- Job: a dummy headlamp that dresses the right front of a toy rover. It holds no light source.
- Datum: floor midway between the axles; x forward, y left, z up, in mm.
- It sits on the hull's curved nose, whose surface lies at about x 115 at (y −27, z 48) and x 113 at (y −44, z 50).
- The hull has a Ø2.5 hole along x at each of those two points, through a 2 mm wall.
- Room: between the grille's edge at y −17 and the hull's side at about y −65, above the hull's seam at z 36.5.
- It must look like dark glass, with no paint.
- Loads: knocks against furniture, and fingernails under its edge.
- 50,000 a year.

Dark glass without paint points to a clear plastic tinted in the mass, so I mould it in smoked SAN.

The back follows the hull with a gap of 0.05 mm, which leaves a film for cement and no edge for a fingernail. The shell is about 1.25 mm thick and follows the same curve outside, so it stands only slightly proud and sheds knocks.

Its outline is four arcs, about 35 mm wide and 14 mm high, drawn up toward the outer corner. Two pegs, 2.4 mm across at the hull's face, enter the holes and reach 4.5 mm behind that face. They fix its place and its angle while the cement sets. Both run along x, the direction in which the mould opens, so no slide is needed.

CAD program (CadQuery, mm):

```python
"""Right headlamp."""

import math
import cadquery as cq

AXLE_Z = 36.5
HULL_HALF = 65
SIDE_DRAFT = 1
DECK_LINE = [(-120.2, -5), (-120, 0), (-119.4, 8), (-117.5, 16.5), (-112.5, 23), (-104, 28), (-90, 33.5), (-71, 38.5), (-50, 42), (-25, 44), (0, 44.5),
             (25, 44.2), (50, 43), (70, 41), (87, 37.5), (99, 32.5), (108, 25), (114.5, 15.5), (118, 6), (119, 0), (119.4, -5)]
HULL_ROWS = [(0, 0, 0), (18, 0.3, 0.1), (33, 1.2, 0.4), (45, 2.8, 1.2), (53.5, 4.9, 3), (59.5, 7.8, 6), (63, 11.3, 9.7), (64.9, 15.5, 14), (65.8, 20, 19)]
TRIM_WALL, TRIM_GAP, PEG_D, PEG_LENGTH = 1.3, 0.05, 2.4, 4.5
HEADLAMP = [[(20, 43.5), (20.8, 49), (25, 52.5)], [(25, 52.5), (38, 55.7), (54.5, 57)], [(54.5, 57), (50.6, 51.5), (49, 44.5)], [(49, 44.5), (35, 43.5), (20, 43.5)]]
HEADLAMP_PEGS = ((27, 48), (44, 50))


def inward(points, depth):
    """An open outline, given clockwise, moved in by depth."""
    ways = [(cq.Vector(b) - cq.Vector(a)).normalized() for a, b in zip(points, points[1:])]
    ways = [(a + b).normalized() for a, b in zip([ways[0], *ways], [*ways, ways[-1]])]
    return [(u + depth * way.y, v - depth * way.x) for (u, v), way in zip(points, ways)]


def steps(points):
    return [sum(math.dist(a, b) for a, b in zip(points[:k], points[1:k + 1])) for k in range(len(points))]


def arch(points, run):
    points = [cq.Vector(*p) for p in points]
    return cq.Wire.assembleEdges([cq.Edge.makeSpline(points, parameters=run), cq.Edge.makeLine(points[-1], points[0])])


def hull_skin(depth=0):
    """The upper half of the hull as a solid, reaching a little past the parting at the axles."""
    length, height = max(x for x, _ in DECK_LINE), max(h for _, h in DECK_LINE)
    shoulder = [(0, -depth), *inward([(y, -drop) for y, _, drop in HULL_ROWS], depth)[1:]]
    sections = []
    for k in range(1 - len(HULL_ROWS), len(HULL_ROWS)):
        (y, sunk), (_, short, drop) = shoulder[abs(k)], HULL_ROWS[abs(k)]
        outline = [(x * (1 - short / length), math.copysign(y, k), AXLE_Z + h * (1 - drop / height)) for x, h in inward(DECK_LINE, -sunk - drop)]
        sections.append(arch(outline, steps(DECK_LINE)))
    near, far = -2, 60
    flanks = [(side * (HULL_HALF - depth - h * math.tan(math.radians(SIDE_DRAFT))), AXLE_Z + h) for side, h in ((1, near), (1, far), (-1, far), (-1, near))]
    prism = cq.Workplane("YZ").polyline(flanks).close().extrude(150, both=True)
    return cq.Workplane(obj=cq.Solid.makeLoft(sections)).intersect(prism)


def hull_end(hull, y, z):
    """Where the hull's outside lies along x."""
    line = cq.Edge.makeLine(cq.Vector(0, y, z), cq.Vector(150, y, z))
    return max(point.X for point in line.intersect(hull.val()).Vertices())


room = cq.Workplane("YZ", origin=(90, 0, 0)).moveTo(*HEADLAMP[0][0])
for _, middle, end in HEADLAMP:
    room = room.threePointArc(middle, end)
room = room.close().extrude(35)

lens = room.intersect(hull_skin(-TRIM_WALL)).cut(hull_skin(-TRIM_GAP))

hull = hull_skin()
peg_limit = hull_skin(-TRIM_WALL / 2)
for y, z in HEADLAMP_PEGS:
    stub = cq.Solid.makeCone(
        (PEG_D + 0.06) / 2, (PEG_D - 0.1) / 2, PEG_LENGTH + 3,
        cq.Vector(hull_end(hull, y, z) + 3, y, z), cq.Vector(-1, 0, 0),
    )
    lens = lens.union(cq.Workplane(obj=stub).intersect(peg_limit))

result = lens.mirror("XZ")
```
